Below a robot's forearm drive hangs a rotating housing for the wrist's servo. Measure down from the drive's output face, which has a 12 mm pilot, six M2.5 threads on a 25 mm circle and a 2.5 mm dowel. The servo is 46 mm in diameter and 50 mm long, and lies crosswise with its axis 63 mm down. A 4 mm plate covers each of its ends and carries the wrist; each plate is also held to the housing by two M3 screws, 12 mm either side of the middle and 26 mm down. A fixed cuff, 66 mm wide inside, surrounds the first 7 mm. A 3 mm lead comes down the centre to the servo, through a seal in the drive's bore; a lip seal runs round the drive's output. Wrist, hand and load bend the joint with 3 N m. The hand is often raised in the rain, which then runs into the housing. A hundred are needed each year.

Most of this part is round and turns inside a round cuff, so I turn it from 6061 bar and mill only what the servo needs. At 64 mm it clears the cuff by 1 mm; lower down it tapers to 59 mm at its end, 100 mm from the face.

A 40 mm bore saves weight and gives the lead room. It stops at a 6 mm floor with the pilot bore and six screw holes. Bending of 3 N m puts only 4 × 3 / (6 × 0.025) = 80 N on the worst screw.

Two flats, 50 mm apart, match the servo's length, so each plate lies on servo and fork together. Behind the flats the wall is still 9 mm thick at the M3 threads. A 47 mm slot leaves the servo 0.5 mm a side. With the hand raised, the floor becomes the bottom of a cup, so two 3 mm holes right beside it drain the rain. They open at the cuff's edge, with their lowest point 0.9 mm inside it, so most of it runs on into the cuff, and a little stays in the pilot bore, which lies lower; in both places the drive's own seals must keep it out.

The part in FreeCAD (millimetres):

```python
"""Wrist fork. The origin is at the elbow, 115 mm above the drive's output face; z points up, and the servo's axis runs along x."""

import math
import FreeCAD as App
import Part
from FreeCAD import Vector

LEAD = 0.4
PILOT, RIM = 12, 61
OUT_PCD, OUT_CLEAR, DOWEL = 25, 2.9, 2.5
FOOT_T = 10
FOREARM_FOOT = 44
TURN_FACE = FOREARM_FOOT + FOOT_T + RIM
FORK_D, FORK_TIP_D, FORK_END, FORK_FLAT, FORK_SCREWS = 64, 59, 215, 25, (12, 141)
YAW_SERVO_D = 46
FORK_FLOOR, FORK_BORE, FORK_SHOULDER, FORK_SLOT_TOP, FORK_ROOT, FORK_GAP = 6, 40, 130, 151, 14, YAW_SERVO_D + 1
FORK_DRAIN = 3  # at the fork's floor, for the rain that a raised hand catches
X, Z = Vector(1, 0, 0), Vector(0, 0, 1)


def polar(radius, angle, z=0):
    return Vector(radius * math.cos(math.radians(angle)), radius * math.sin(math.radians(angle)), z)


def circle_of(diameter, count, first=0, z=0):
    return [polar(diameter / 2, first + 360 * k / count, z) for k in range(count)]


def turned(corners):
    """Revolves (radius, z) or (radius, z, chamfer) about z."""
    points, profile = [Vector(c[0], 0, c[1]) for c in corners], []
    for k, c in enumerate(corners):
        if len(c) > 2:
            for n in (k - 1, (k + 1) % len(points)):
                way = points[n] - points[k]
                profile.append(points[k] + way * (c[2] / way.Length))
        else:
            profile.append(points[k])
    face = Part.Face(Part.makePolygon(profile + [profile[0]]))
    return face.revolve(Vector(0, 0, 0), Z, 360)


def make_wrist_fork():
    fork = turned([(PILOT / 2, -TURN_FACE, LEAD), (PILOT / 2, -TURN_FACE - FORK_FLOOR), (FORK_BORE / 2, -TURN_FACE - FORK_FLOOR), (FORK_BORE / 2, -FORK_END), (FORK_TIP_D / 2, -FORK_END, 1),
                   (FORK_D / 2, -FORK_SHOULDER - 5), (FORK_D / 2, -TURN_FACE, 0.5)])

    # the servo's slot, rounded at its root
    slot = Part.makeBox(2 * FORK_D, FORK_GAP, FORK_END + FORK_ROOT - FORK_SLOT_TOP, Vector(-FORK_D, -FORK_GAP / 2, -FORK_END - FORK_ROOT))
    root = [e for e in slot.Edges if abs(e.CenterOfMass.z + FORK_SLOT_TOP) < 0.01 and abs(e.CenterOfMass.y) > 1]
    fork = fork.cut(slot.makeFillet(FORK_ROOT, root))

    # the flats on both sides
    for x in (FORK_FLAT, -FORK_FLAT - FORK_D):
        fork = fork.cut(Part.makeBox(FORK_D, 2 * FORK_D, FORK_END + 1 - FORK_SHOULDER, Vector(x, -FORK_D, -FORK_END - 1)))

    # the servo's screws and the drain, each drilled across both sides
    drills = [Part.makeCylinder(3 / 2, 2 * FORK_D, Vector(-FORK_D, y * FORK_SCREWS[0], -FORK_SCREWS[1]), X) for y in (1, -1)]
    drills.append(Part.makeCylinder(FORK_DRAIN / 2, 2 * FORK_D, Vector(-FORK_D, 0, -TURN_FACE - FORK_FLOOR - FORK_DRAIN / 2 - 0.1), X))

    # the drive's output screws and dowel
    drills += [Part.makeCylinder(OUT_CLEAR / 2, FORK_FLOOR, spot, -Z) for spot in circle_of(OUT_PCD, 6, 30, -TURN_FACE)]
    drills.append(Part.makeCylinder((DOWEL + 0.05) / 2, FORK_FLOOR, polar(OUT_PCD / 2, 180, -TURN_FACE), -Z))
    for drill in drills:
        fork = fork.cut(drill)
    return fork.removeSplitter()


result = make_wrist_fork()
Part.show(result)
```
